Design the piece that joins a lifting cylinder's push rod to the cross shaft it raises. The shaft is 16 mm in diameter and turns in two bought flanged bushes, 18 mm outside and 17 mm long including a flange of 24 × 1 mm. The rod comes in at right angles, on a line through the shaft's axis. It is 30 mm in diameter, its shoulder stops 36 mm from that axis, and beyond the shoulder it has a 14 mm nose threaded M24 × 1.5. Collars on the shaft locate the piece sideways and can be set to suit it. It pushes with 3.1 kN in normal work and 6 kN at peak, while swinging through about 75° against the lift's links. The yearly need is 500, for dry indoor use.

The load is straight compression from rod to shaft, so a compact block of 6061-T6, milled and tumbled, is enough. It is 50 mm along the shaft, which gives each bush its full seat with 18 mm between them. At 6 kN the bushes see 6,000 / (2 × 17 × 16) = 11 MPa.

The threaded hole takes the 14 mm nose with 3 mm to spare, so the rod's shoulder seats on the block. Its core ends 6 mm short of the shaft bore. Across the rod the block is 44 mm, leaving 13 mm of metal on each side of the bore. A pocket 9 mm deep in each end face lightens it and still leaves 4 mm round the thread. The far corners are cut off by 10 mm.

CAD program (build123d, mm):

```python
"""Rod block."""

from functools import cache
from build123d import *

SIDES = (1, -1)
LOW = (Align.CENTER, Align.CENTER, Align.MIN)
UP = (0, 0, 1)
RIGHT = (1, 0, 0)
AHEAD = (0, 1, 0)
BUSH_OD = 18
ROD_THREAD = 24
ROD_PITCH = 1.5
ROD_NOSE = 14
ROD_BLOCK, ROD_BLOCK_REAR, ROD_BLOCK_NOSE, ROD_BLOCK_CHAMFER = (50, 44), 36, 20, 10
ROD_POCKET, ROD_POCKET_Z, ROD_POCKET_DEEP = (30, 16), -23, 9


def aim(point, way, x_way=None):
    """A place at the point whose z axis lies along the way."""
    return Location(Plane(origin=point, z_dir=way, x_dir=x_way or (AHEAD if abs(way[0]) > 0.9 else Vector(RIGHT) - Vector(way).normalized() * Vector(way).normalized().X)))


def drill(points, along, d, depth):
    with Locations(*[aim(point, along) for point in points]):
        Cylinder(d / 2, depth, align=LOW, mode=Mode.SUBTRACT)


def lead_in(points, along, d, size=0.5):
    with Locations(*[aim(point, along) for point in points]):
        Cone(d / 2 + size, d / 2 - 0.1, size + 0.1, align=LOW, mode=Mode.SUBTRACT)


def rod_pocket(side):
    with BuildSketch(Plane.YZ.offset(side * ROD_BLOCK[0] / 2)) as pocket:
        with Locations((0, ROD_POCKET_Z)):
            RectangleRounded(*ROD_POCKET, 5)
    return pocket.sketch


@cache
def make_rod_block():
    """About the shaft that it grips, which runs along x."""
    with BuildPart() as block:
        with BuildSketch(Plane.YZ) as outline:
            with Locations((0, -ROD_BLOCK_REAR)):
                Rectangle(ROD_BLOCK[1], ROD_BLOCK_REAR + ROD_BLOCK_NOSE, align=(Align.CENTER, Align.MIN))
            chamfer(outline.vertices().group_by(Axis.Y)[-1], ROD_BLOCK_CHAMFER)
        extrude(amount=ROD_BLOCK[0] / 2, both=True)
        for side in SIDES:
            drill([(side * ROD_BLOCK[0] / 2, 0, 0)], (-side, 0, 0), BUSH_OD, ROD_BLOCK[0])
            lead_in([(side * ROD_BLOCK[0] / 2, 0, 0)], (-side, 0, 0), BUSH_OD)
            extrude(rod_pocket(side), amount=ROD_POCKET_DEEP, dir=(-side, 0, 0), mode=Mode.SUBTRACT)
        drill([(0, 0, -ROD_BLOCK_REAR)], UP, ROD_THREAD, ROD_NOSE + 3)
        drill([(0, 0, -ROD_BLOCK_REAR)], UP, ROD_THREAD - ROD_PITCH, ROD_NOSE + 7)
    return block.part


result = make_rod_block()
```
